The moving mast of a small stacker has two upright steel channels and is lifted by two rams. This part joins the channels at the top and links them to the rams. Datum: the mast's centre plane and the channels' front faces; the channels' tops are level.

- Channels: 120.65 mm deep and 50.8 mm wide, backs at 319.5 mm on each side, open inward.
- Ram heads: 50.8 mm square, at 207 mm each side and 71 mm back, level with the channel tops. An M12 bolt goes down through each.
- Lift chains cross at 165 mm each side, their crowns 4 mm below that level. They must stay on their sheaves if they go slack.
- The truck body's edge lies 4 mm ahead of the channels. The mast sinks past it, so fingers need 25 mm between the channels.
- Mast weight and jamming friction: up to 2.5 kN at each ram.
- 300 a year.

One flat plate across both channel tops does all three jobs: it ties them, takes the ram bolts and roofs the chains 4 mm above their crowns.

Between the channels its front edge is set back 22 mm, which makes 26 mm to the body's edge. Over the channels it comes forward to their faces, where the 4 mm gap admits no finger. At the sides and back it overhangs the channels by about 3 mm, a ledge for the weld.

The plate is 15.88 mm thick. A countersunk M12 head sinks 7.4 mm and leaves over 8 mm beneath. At that hole, 2,500 N x 62 mm on the remaining 75 mm of width gives about 49 MPa.

I laser-cut it from S355, which welds to the channels. The bolt holes are drilled and countersunk after welding, so that they line up with the rams.

The part in FreeCAD (millimetres):

```python
"""Top tie."""

import math
import FreeCAD as App
import Part
from FreeCAD import Vector

PL10 = 15.88
PL12 = 19.05
CLEAR = {3: 3.4, 4: 4.5, 5: 5.5, 6: 6.6, 8: 9, 10: 11, 12: 13.5}  # clearance holes, ISO 273
FORK_X = 187.5
BAR_X = 58
MAST_Y = 220
FINGER_GAP = 26
CHANNEL_F = 50.8
STAGE_W = 55
CARRIAGE_X = FORK_X + BAR_X + PL12
INNER_X = CARRIAGE_X + STAGE_W
INNER_Y = 224
TIE_X = 323
TIE_BACK = 348
RAM_X = 207
RAM_Y = 295
DOWN = Vector(0, 0, -1)
SIDES = (-1, 1)


def outline(points):
    """A closed face through (u, v) or (u, v, corner radius)."""
    corners = [Vector(p[0], p[1], 0) for p in points]
    bends = []
    for i, (u, v, *r) in enumerate(points):
        p = corners[i]
        if r and r[0]:
            a = (corners[i - 1] - p).normalize()
            b = (corners[(i + 1) % len(corners)] - p).normalize()
            half = a.getAngle(b) / 2
            t = r[0] / math.tan(half)
            middle = p + (a + b).normalize() * (r[0] / math.sin(half) - r[0])
            bends.append((p + a * t, middle, p + b * t))
        else:
            bends.append((p,))
    edges = []
    for i, bend in enumerate(bends):
        edges.append(Part.LineSegment(bends[i - 1][-1], bend[0]).toShape())
        if len(bend) == 3:
            edges.append(Part.Arc(*bend).toShape())
    return Part.Face(Part.Wire(edges))


def both_sides(half):
    """An outline's points from those of its right half."""
    return half + [(-u, *rest) for u, *rest in half[::-1]]


def drill(part, d, points, along, depth):
    return part.cut([Part.makeCylinder(d / 2, depth, p, along) for p in points])


def countersink(part, m, points, along):
    """Seats for ISO 10642 heads."""
    return part.cut([Part.makeCone(1.12 * m, m / 2, 0.62 * m, p, along) for p in points])


def make_top_tie():
    """Set back between the channels, so that it can't shear fingers on the body's edge. The channels' front faces lie at y = 224 and their tops at z = 0"""
    inside, front = INNER_X - CHANNEL_F, MAST_Y + FINGER_GAP
    part = outline(both_sides([(inside - 4, front, 8), (inside, INNER_Y), (TIE_X, INNER_Y, 3), (TIE_X, TIE_BACK, 4)])).extrude(Vector(0, 0, PL10))
    rams = [Vector(s * RAM_X, RAM_Y, PL10) for s in SIDES]
    part = drill(part, CLEAR[12], rams, DOWN, PL10)
    part = countersink(part, 12, rams, DOWN)
    return part.removeSplitter()


result = make_top_tie()
Part.show(result)
```
